A user turns this valve to set how fast trapped air escapes at the end of an air cylinder's stroke.
- Its hole, measured from the outer face: 8 mm bore from 3.4 to 10.2 mm, M5 x 0.5 thread to 18.6 mm, 4.5 mm bore to 21.5 mm, then a 3 mm hole whose sharp edge is the seat.
- Air arrives from the side through a 2.5 mm hole centred 18.9 mm deep.
- A stop washer with a 4.6 mm opening lies at 3.4 mm. The valve goes from shut to that stop in three turns.
- O-ring 5.5 x 1.5 mm; its friction has to hold the setting.
- Up to 16 bar, -20 to +80 °C, set by hand with a 2 mm key.
- Number needed: 20,000 a year.

Three turns at 0.5 mm give 1.5 mm of travel, so the top lies 4.9 mm deep when shut and 3.4 mm when open. A cone of 15 degrees to the axis meets the seat's edge 16.6 mm below the top and opens the gap gradually.

It is turned from C360 brass bar, which cuts cleanly at this size and doesn't rust, and the key socket is broached. The socket's pilot hole is 3 mm deep, which leaves room for chips under the 2.2 mm hexagon.

The 7.9 mm head carries the O-ring in a 5.6 mm groove, squeezed by a fifth. Behind the thread the stem thins to 3.6 mm, so air from the side hole can flow round it.

When shut, 1.3 mm remains under the head. The cone therefore closes before the head lands, even on a seat that has worn a little.

The model, in build123d:

```python
"""Needle. Z = 0 is its top, not the outer face, and the tip points to -Z; when shut, the top lies 4.9 mm below that face."""

from math import radians, tan
from build123d import *

RETAINER_SEAT_DEPTH = 3.4
NEEDLE_BORE = 8
NEEDLE_THREAD = 5
NEEDLE_PITCH = 0.5
SEAT_D = 3
SEAT_DEPTH = 21.5
NEEDLE_TURNS = 3
NEEDLE_D, NEEDLE_HEAD_L, NEEDLE_THREAD_END, NEEDLE_L = 7.9, 4, 11.5, 19
NEEDLE_GROOVE_D = 5.6
NEEDLE_GROOVE_W = 2
NEEDLE_GROOVE_AT = 1.3
NEEDLE_RELIEF_D, NEEDLE_RELIEF_W, NEEDLE_STEM_D, NEEDLE_CONE = 4.3, 1.2, 3.6, 15
KEY_AF, KEY_DEPTH, KEY_HOLE_D, KEY_HOLE_DEPTH = 2.04, 2.2, 2, 3  # for a 2 mm key to ISO 2936
NEEDLE_SHUT = RETAINER_SEAT_DEPTH + NEEDLE_TURNS * NEEDLE_PITCH  # depth of its top when seated


def slope(degrees):
    return tan(radians(degrees))


def point_length(d):
    """Of a 140 degree drill."""
    return d / 2 * slope(20)


def needle_d(depth):
    """The needle's cone, which meets the seat's edge when it is shut."""
    return SEAT_D + 2 * (SEAT_DEPTH - NEEDLE_SHUT - depth) * slope(NEEDLE_CONE)


NEEDLE_CONE_FROM = SEAT_DEPTH - NEEDLE_SHUT - (NEEDLE_STEM_D - SEAT_D) / 2 / slope(NEEDLE_CONE)
NEEDLE = [(-NEEDLE_L, needle_d(NEEDLE_L)), (-NEEDLE_CONE_FROM, NEEDLE_STEM_D), (-NEEDLE_THREAD_END, NEEDLE_STEM_D),
          (-NEEDLE_THREAD_END, NEEDLE_RELIEF_D), (0.4 - NEEDLE_THREAD_END, NEEDLE_THREAD), (-NEEDLE_HEAD_L, NEEDLE_THREAD),
          (-NEEDLE_HEAD_L, NEEDLE_D - 0.6), (0.3 - NEEDLE_HEAD_L, NEEDLE_D), (0, NEEDLE_D)]
ALONG_Z = Plane(origin=(0, 0, 0), x_dir=(0, 0, 1), z_dir=(0, 1, 0))


def section(outline, plane=Plane.XY):
    """Half section of a ring, about the plane's x axis."""
    with BuildSketch(plane) as sketch:
        with BuildLine():
            Polyline([(x, d / 2) for x, d in outline], close=True)
        make_face()
    return sketch.sketch


def full(outline, plane=Plane.XY):
    """The same, filled to the axis."""
    return section([(outline[0][0], 0), *outline, (outline[-1][0], 0)], plane)


def band(start, width, inner, outer, plane=Plane.XY):
    return section([(start, inner), (start + width, inner), (start + width, outer), (start, outer)], plane)


def drilled(outline, plane=Plane.XY):
    """A stepped hole that ends in the drill's point."""
    end, d = outline[-1]
    way = 1 if end > outline[0][0] else -1
    return section([(outline[0][0], 0), *outline, (end + way * point_length(d), 0)], plane)


with BuildPart() as needle:
    revolve(full(NEEDLE, ALONG_Z), Axis.Z)
    revolve(band(-NEEDLE_GROOVE_AT, -NEEDLE_GROOVE_W, NEEDLE_GROOVE_D, NEEDLE_BORE, ALONG_Z), Axis.Z, mode=Mode.SUBTRACT)
    revolve(band(-NEEDLE_HEAD_L, -NEEDLE_RELIEF_W, NEEDLE_RELIEF_D, NEEDLE_BORE, ALONG_Z), Axis.Z, mode=Mode.SUBTRACT)
    revolve(drilled([(0, KEY_HOLE_D + 1), (-0.5, KEY_HOLE_D), (-KEY_HOLE_DEPTH, KEY_HOLE_D)], ALONG_Z), Axis.Z, mode=Mode.SUBTRACT)
    with BuildSketch():
        RegularPolygon(KEY_AF / 2, 6, major_radius=False)
    extrude(amount=-KEY_DEPTH, mode=Mode.SUBTRACT)

result = needle.part
```
